- Braces the upright of a test station from behind, one at each side, and carries valves and instruments on the outer side of one of them.
- Datum: corner where the upright's rear face meets the base plate's top. The base runs 174 mm back; the upright is 732 mm high.
- Loads on the pair: a clamp pushes the upright back with 1,560 N at 53 mm up, and a person may push with 200 N at its top. The spindle on the upright must stay in line.
- Instruments need M5 pairs 30 back, at 347 and 447 up, each 22 apart vertically. Three valves sit 79 back, at 172, 212 and 257 up, each on two M4: one 19 further forward and 10 higher, one 19 further back and 10 lower. A block sits 19 back, 192 up, on two M4, 8 in front of its middle and 8 behind.
- Tubes cross near 59 back and 117 up (bundle 45 mm), cables near 64 back and 312 up (35 mm).
- 60 a year; one spare should fit either side.

Stiffness matters more than strength here. I use 15.88 mm 6061 plate, 160 mm deep at the foot and tapering to 50 mm at the top, 587 mm up. Across the lower window the top load gives each gusset about 62 N m, which is under 2 MPa.

The two loads tip the upright back with 83 + 146 = 229 N m, or 115 N m a gusset. The front foot screw is 126 mm from the rear toe, so it sees about 900 N even if it works alone. The foot has two M8 threads, and the front edge six.

Two round windows, 54 and 40 mm, pass the tubes and cables. All instrument threads go right through, so the same piece serves left and right.

The outline and windows are routed and the edges chamfered 0.3 mm, because hands reach in here; the model leaves the chamfers out. Holes are drilled and tapped in a jig, then the piece is anodised.

The model, in CadQuery:

```python
"""Gusset. Its middle plane lies on x = 0; both gussets are drilled alike.

y runs back and z up; the brief's datum lies at y = 115.88, z = 12.7.
"""

import cadquery as cq

SIDES = (-1, 1)
T127 = 12.7
T159 = 15.88
PITCH = {8: 1.25}
UPRIGHT_Y = 100
BACK_Y = UPRIGHT_Y + T159
GUSSET_D = 160
GUSSET_TOP = 600
GUSSET_SCREW_Z = (140, 286, 432, 578)
GUSSET_EXTRA_Z = (181, 222)  # two more screws in the gusset that carries the valves
GUSSET_FOOT_Y = (150, 250)
TUBE_WINDOW, WIRE_WINDOW = (175, 130), (180, 325)
GAUGE_Z = 460
REGULATOR_Z = 360
INSTRUMENT_Y, INSTRUMENT_SCREW_Y, INSTRUMENT_SCREW_Z = 118, 28, 11
VALVE_Y = 195
VALVE_Z = (270, 225, 185)
VALVE_SCREWS = [(4, -19, 10), (4, 19, -10)]
SENSING_Y = 135
SENSING_Z = (VALVE_Z[1] + VALVE_Z[2]) / 2
SENSING_SCREW_Y = 8


def tap(body, m, depth, points, plane):
    """Blind tapped holes: the thread, and the tap drill three pitches deeper."""
    d = round(m - PITCH[m], 1)
    bottom = depth + 3 * PITCH[m]
    profile = [
        (0, 0),
        (m / 2, 0),
        (m / 2, depth),
        (d / 2, depth),
        (d / 2, bottom),
        (0, bottom + 0.3 * d),
    ]
    for point in points:
        tool = (
            cq.Workplane(plane, origin=point)
            .polyline(profile)
            .close()
            .revolve(360, (0, 0, 0), (0, 1, 0))
        )
        body = body.cut(tool)
    return body


def instrument_screws(y, z):
    return [(y + INSTRUMENT_SCREW_Y, z + s * INSTRUMENT_SCREW_Z) for s in SIDES]


gusset = (
    cq.Workplane("YZ")
    .workplane(offset=-T159 / 2)
    .polyline([
        (BACK_Y, T127),
        (BACK_Y + GUSSET_D, T127),
        (BACK_Y + GUSSET_D, 120),
        (BACK_Y + 50, GUSSET_TOP),
        (BACK_Y, GUSSET_TOP),
    ])
    .close()
    .extrude(T159)
)
gusset = gusset.edges(cq.selectors.NearestToPointSelector((0, BACK_Y + GUSSET_D, 120))).fillet(20)
gusset = gusset.edges(cq.selectors.NearestToPointSelector((0, BACK_Y + 50, GUSSET_TOP))).fillet(8)

gusset = (
    gusset.copyWorkplane(cq.Workplane("YZ", origin=(T159 / 2, 0, 0)))
    .pushPoints([TUBE_WINDOW])
    .hole(54)
    .pushPoints([WIRE_WINDOW])
    .hole(40)
    .pushPoints(instrument_screws(INSTRUMENT_Y, GAUGE_Z) + instrument_screws(INSTRUMENT_Y, REGULATOR_Z))
    .hole(5)
    .pushPoints([(VALVE_Y + y, at + z) for at in VALVE_Z for _, y, z in VALVE_SCREWS])
    .hole(4)
    .pushPoints([(SENSING_Y + s * SENSING_SCREW_Y, SENSING_Z) for s in SIDES])
    .hole(4)
)

gusset = tap(gusset, 8, 16, [(0, BACK_Y, z) for z in GUSSET_SCREW_Z + GUSSET_EXTRA_Z], "XY")
gusset = tap(gusset, 8, 18, [(0, y, T127) for y in GUSSET_FOOT_Y], "XZ")

result = gusset
```
